Each rubber track on our mower is tightened by an M12 rod that pushes the front wheel's fork forward. Something fixed has to take the rod's push, and that is your part.

The datum is the track frame's top, on the track's middle line. The frame is a folded steel channel 130 mm wide with a 4 mm top. The rod runs fore and aft, 43 mm above that top, and is set by a nut ahead of your part and locked by one behind it. The track's guide horns pass 110 mm above the frame.

Normally the clamped wheel axle holds the track's pull. If it slips while the track is stalled in reverse, the rod pushes rearward with 4.7 kN. Mud and stones get everywhere here. Quantity: 600 a year.

The rod's push bends the part about its foot, so width and thickness count most there. It is an upright plate across the frame, laser cut from 8 mm S235 and welded along its base.

The base is 88 mm wide. The bending is 4,700 N × 43 mm = 202 N m, and the section 88 × 8²/6 = 939 mm³, which gives 215 MPa against a yield of 235. That is little in hand, but it occurs only if the axle's clamp slips. The frame's 4 mm top will give before the plate does, so the joint needs a pull test.

Above the base the bending falls off, so the plate tapers to 32 mm at the top, 65 mm above the frame and well below the horns. The hole is 13 mm, which lets the M12 rod pass through freely to its two nuts.

The part in build123d (millimetres):

```python
"""Tension post: x runs across the frame from the track's middle line, y up from the ground (the frame's top is at y = 205), z rearward from the plate's front face."""

import math
from build123d import *

TUB_BOTTOM = 205
POST_T = 8
TENSION_Z = 248


def run(points, closed=True):
    """Lines through (x, y) or (x, y, corner radius)."""
    corners = []
    for k, p in enumerate(points):
        here = Vector(*p[:2])
        if len(p) == 2:
            corners.append([here])
            continue
        a, b = ((Vector(*points[i % len(points)][:2]) - here).normalized() for i in (k - 1, k + 1))
        half = math.radians(a.get_angle(b)) / 2
        reach = p[2] / math.tan(half)
        corners.append([here + a * reach, here + (a + b).normalized() * (p[2] / math.sin(half) - p[2]), here + b * reach])
    edges = []
    for k, corner in enumerate(corners):
        if len(corner) == 3:
            edges.append(Edge.make_three_point_arc(*corner))
        following = corners[(k + 1) % len(corners)][0]
        if (closed or k + 1 < len(corners)) and (following - corner[-1]).length > 1e-5:
            edges.append(Edge.make_line(corner[-1], following))
    return Wire(edges)


def outline(points):
    face = Face(run(points))
    return face if face.normal_at().Z > 0 else -face


def holes(points, d):
    """Round holes in the sketch that is open."""
    with Locations(*points):
        Circle(d / 2, mode=Mode.SUBTRACT)


with BuildPart() as post:
    with BuildSketch():
        add(outline([(-44, TUB_BOTTOM), (44, TUB_BOTTOM), (16, TENSION_Z + 22, 8), (-16, TENSION_Z + 22, 8)]))
        holes([(0, TENSION_Z)], 13)
    extrude(amount=POST_T)

result = post.part
```
